The engine of our unmanned helicopter is bolted to its gearbox at the back and needs a second hold on the frame. Please design that tie.

Origin: the crankshaft axis, y across, z up. The engine's two lower lugs have M8 bolts at (±60, -52). The frame's front, of 2 mm sheet, offers two M6 bolts at (±70, -145), on spacers 18 mm across and 25 mm long, whose ends lie flush with the lugs' front faces. The round crankcase, 68 mm in radius, passes through the same plane. The sump starts 10 mm ahead of it, between y = ±45.

In the hardest landing each lug pushes down with about 1.5 kN; sideways, allow 0.8 kN in total. The area is warm, oily and shaken by a twin at 6,000 rpm. Quantity: 300 a year.

All four seats lie in one plane, so a flat plate can join them, with no bends to spring. I laser-cut it from 6061-T6, then tumble and powder-coat it, with the bolt seats masked on both faces: a coat under them would creep and slacken the bolts.

At 8 mm it leaves 2 mm to the sump. An M8 bolt bears on it with 1.5 kN / (8 × 8) = 23 MPa. The side legs, over 30 mm wide, carry the load down at about 6 MPa. But the plate stands 25 mm ahead of the frame, whose thin sheet can't hold the spacers square, so each leg is also bent out of its plane by 1.5 kN × 29 mm = 43.5 N m. On a section of 31 × 8² / 6 = 331 mm³ that makes 131 MPa, and 6061-T6 yields at about 275.

This bending sets the thickness. A plate of 4 mm would carry the load down well enough, but at 1.5 kN × 27 mm / 83 mm³, about 490 MPa, it would bend for good in the hardest landing. The thicker plate needs bolts 5 mm longer than a 4 mm one, to keep their hold in the threads: I ask for M8 × 35 at the lugs and M6 × 45 at the frame.

The top is notched to follow the crankcase and clears it by about 3 mm at the closest. Between the legs a window, 100 mm wide at its foot and 72 at its head, saves some 90 g. The bars above and below it, 19 and 17 mm deep, close the frame, so a sideways push bends a ring and not two loose legs. Holes of 9 and 6.6 mm take up the castings' tolerance.

CAD program (build123d, mm):

```python
"""Engine mount. Ties the engine's lower lugs to the frame, and holds the power unit sideways.

Drawn flat: x runs across and y up, with the crankshaft's axis at x = 0, y = 540; z runs through the thickness.
"""

from build123d import *

CRANK_Z = 540
PLATE = 3
Z = Vector(0, 0, 1)
SIDES = (1, -1)
CLEAR = {3: 3.4, 4: 4.5, 5: 5.5, 6: 6.6, 8: 9, 10: 11}
CUT = Mode.SUBTRACT


def outline(corners):
    """A face through corners (u, v) or (u, v, radius)."""
    turn = sum(a[0] * b[1] - a[1] * b[0] for a, b in zip(corners, [*corners[1:], corners[0]]))
    face = Face(Wire.make_polygon([c[:2] for c in (corners if turn > 0 else corners[::-1])]))
    for u, v, radius in (c for c in corners if len(c) > 2):
        face = face.fillet_2d(radius, [face.vertices().sort_by_distance((u, v, 0))[0]])
    return face


def disc(u, v, d):
    return Face(Wire.make_circle(d / 2, Plane((u, v, 0))))


def plan(corners, z0, z1, mode=Mode.ADD):
    """Extrudes an outline in (x, y)."""
    return extrude(Pos(0, 0, z0) * outline(corners), z1 - z0, dir=Z, mode=mode)


ENGINE_MOUNT_BOLTS = [(s * 70, 395) for s in SIDES]


def plate(corners, round_holes=(), windows=(), thick=PLATE):
    """A flat piece about its middle plane."""
    with BuildPart() as piece:
        plan(corners, -thick / 2, thick / 2)
        extrude([*(disc(*hole) for hole in round_holes), *(outline(w) for w in windows)], thick, both=True, mode=CUT)
    return piece.part


ENGINE_MOUNT = 8  # the frame lies 25 behind, so a landing bends the legs out of their plane; 4 would yield
ENGINE_BOLTS = [(s * 60, CRANK_Z + t * 52) for s in SIDES for t in SIDES]

half = [(83, 383, 8), (74, 499, 6), (57, 497, 3), (34, 467, 20)]
bolts = [*((y, z, CLEAR[8]) for y, z in ENGINE_BOLTS if z < CRANK_Z), *((y, z, CLEAR[6]) for y, z in ENGINE_MOUNT_BOLTS)]

result = plate(half + [(-y, z, r) for y, z, r in half[::-1]], bolts, [[(50, 400, 8), (36, 448, 8), (-36, 448, 8), (-50, 400, 8)]], ENGINE_MOUNT)
```
